An oil tank stands on a crawler's deck frame and is held down at each rear corner by an M8 x 16 screw from above, through a 6.35 mm base plate and a 1.6 mm washer. Design the seat between that base and the frame's rear tube, 41.3 mm wide. From the tube's rear face, the screw's axis lies 4 mm forward and the tank's wall 14 mm forward. The tank's other seats hold its base 9.53 mm above the tube. One seat may carry half of the full tank, 0.6 kN, in silty water. The yearly need is 100.

The screw has to stand behind the tank's wall, which puts it almost over the tube's rear edge, where a thread in a 3 mm tube wall would be poor. A welded pad gives it solid metal.

I cut the pad by laser from 9.53 mm 304 plate, the height of the other seats. It is 50 x 49 mm, with the hole 10 mm from the rear edge and 39 from the front. So it covers the tube's full width for welding and overhangs it by 6 mm behind the screw.

The thread is tapped right through before welding, as the tube then lies under the hole and stops a tap, and is chased afterwards. The tube's edge is rounded to 4.5 mm, so a gap stays open under the rear half of the hole, and drains it. The pad is therefore welded along its front and its two sides only, as a seam at the rear would run into the thread. The screw enters 16 - 1.6 - 6.35 = 8 mm, one diameter, and stops 1.5 mm above the tube. The load of 0.6 kN is slight for this area.

CAD program (CadQuery, mm):

```python
"""Tank pad. The origin lies on the screw's axis, at the pad's underside; +y points forward, and the tube's rear face is at y = -4."""

import cadquery as cq

T10 = 9.53
PAD_HALF = 25
PAD_EDGES = (-10, 39)


def make_tank_pad():
    return (
        cq.Workplane("XY")
        .center(0, sum(PAD_EDGES) / 2)
        .rect(2 * PAD_HALF, PAD_EDGES[1] - PAD_EDGES[0])
        .extrude(T10)
        .cut(cq.Workplane("XY").circle(8 / 2).extrude(T10))
    )


result = make_tank_pad()
```
